Staff must be able to see all 25 wafers from behind a sealed wafer box, so 30,000 windows a year are needed for its rear wall; the wafers' undersides lie from 44 to 284 mm above the plane of the load port's pin feet. The wall is a black polycarbonate moulding 3.5 mm thick that no screw may pierce. Its upright outer face bulges to 165 mm behind the wafers' axis in the middle and 158 mm at 77 mm to each side, and is free of corner rounding from 38 to 295 mm up and 73 mm to each side; the window must stay tight there at 30 mbar, in washing at 60 °C and drying at 70 °C.

With screws ruled out, the window is fused into the wall. It is injection moulded first, in clear tinted PC, and the shell is then moulded round it; both are polycarbonate, so they bond.

- **View:** 125 x 245 mm, from 44 to 289 mm up, which takes in every wafer.
- **Thickness:** 3.5 mm, curved like the wall and flush with both its faces. The shell's mould can shut on the two faces, and no ledge holds wash water.
- **Edge:** the outer half of the thickness runs on 5 mm all round. The bonded path is 1.75 + 5 + 1.75 = 8.5 mm, against 3.5 mm for a plain butt joint.
- **Load:** 0.125 x 0.245 m² x 3,000 Pa = 92 N. Over about 720 mm of edge that is 0.13 N/mm. The step lies outside, so the bond alone holds against pressure from within.

The model, in build123d:

```python
"""Rear window."""

from functools import cache
from math import hypot, radians, tan
from build123d import *

FRONT, MID = -166, 166.5  # the door's face and middle, SEMI E62
DRAFT = 0.6
SLOPE = tan(radians(DRAFT))
CUT = Mode.SUBTRACT
DOOR = Plane((0, FRONT, MID), (-1, 0, 0), (0, 1, 0))
WALL, ROOF_T, SIDE_X, HALF_H, EDGE_R, REAR, REAR_CROWN = 3.5, 4.4, 158.5, 139, 8, 168, 165
PLAN = [(174.5, -160, 0), (174, -110, 9), (SIDE_X + 92 * SLOPE, -92, 4), (SIDE_X - 33 * SLOPE, 33, 12),
        (138.5, 80, 8), (134, REAR, 20), (91, REAR, 10), (77, 158, 8)]  # x, y, radius
ROOF = Plane((0, 0, MID + HALF_H), (1, 0, 0), (0, SLOPE, 1))
FLOOR = Plane((0, 0, MID - HALF_H), (1, 0, 0), (0, SLOPE, -1))
SHOULDER = 25.3
WINDOW_W, WINDOW_H, WINDOW_R = 125, 245, 13
WINDOW_LAP = 5


@cache
def plan(inset):
    """The shell seen from above, so far inside its skin."""
    with BuildSketch() as s:
        with BuildLine():
            right = Polyline(*[c[:2] for c in PLAN])
            mirror(right, Plane.YZ)
            for (x, y, _), crown in ((PLAN[0], None), (PLAN[-1], REAR_CROWN)):
                ThreePointArc((x, y), (0, crown), (-x, y)) if crown else Line((x, y), (-x, y))
        make_face()
        for x, y, r in PLAN[1:]:
            fillet([v for v in s.vertices() if hypot(abs(v.X) - x, v.Y - y) < 0.01], r)
        if inset:
            offset(amount=-inset)
    return s.face()


@cache
def body(inset):
    """The solid box, so far inside its skin; roof and floor close in to the rear."""
    with BuildPart() as p:
        extrude(plan(inset), 2 * MID, dir=(0, 0, 1))
        split(bisect_by=ROOF.offset(-inset * ROOF_T / WALL), keep=Keep.BOTTOM)
        split(bisect_by=FLOOR.offset(-inset), keep=Keep.BOTTOM)
        split(bisect_by=DOOR.offset(SHOULDER - inset))
        ends = p.faces().sort_by(Axis.Z)
        fillet([e for f in (ends[0], ends[-1]) for e in f.edges() if e.center().Y > FRONT + SHOULDER + 1], EDGE_R - inset)
    return p.part


@cache
def make_rear_window():
    """A piece of the curved rear wall, flush with both its faces, with a stepped edge that the shell is moulded round."""
    layers = []
    for lap, inside in ((0, WALL), (WINDOW_LAP, WALL / 2)):
        with BuildPart() as layer:
            with BuildSketch(DOOR.offset(REAR - FRONT)):
                RectangleRounded(WINDOW_W + 2 * lap, WINDOW_H + 2 * lap, WINDOW_R + lap)
            extrude(amount=-30)
            add(body(0), mode=Mode.INTERSECT)
            add(body(inside), mode=CUT)
        layers.append(layer.part)
    return layers[0] + layers[1]


result = make_rear_window()
```
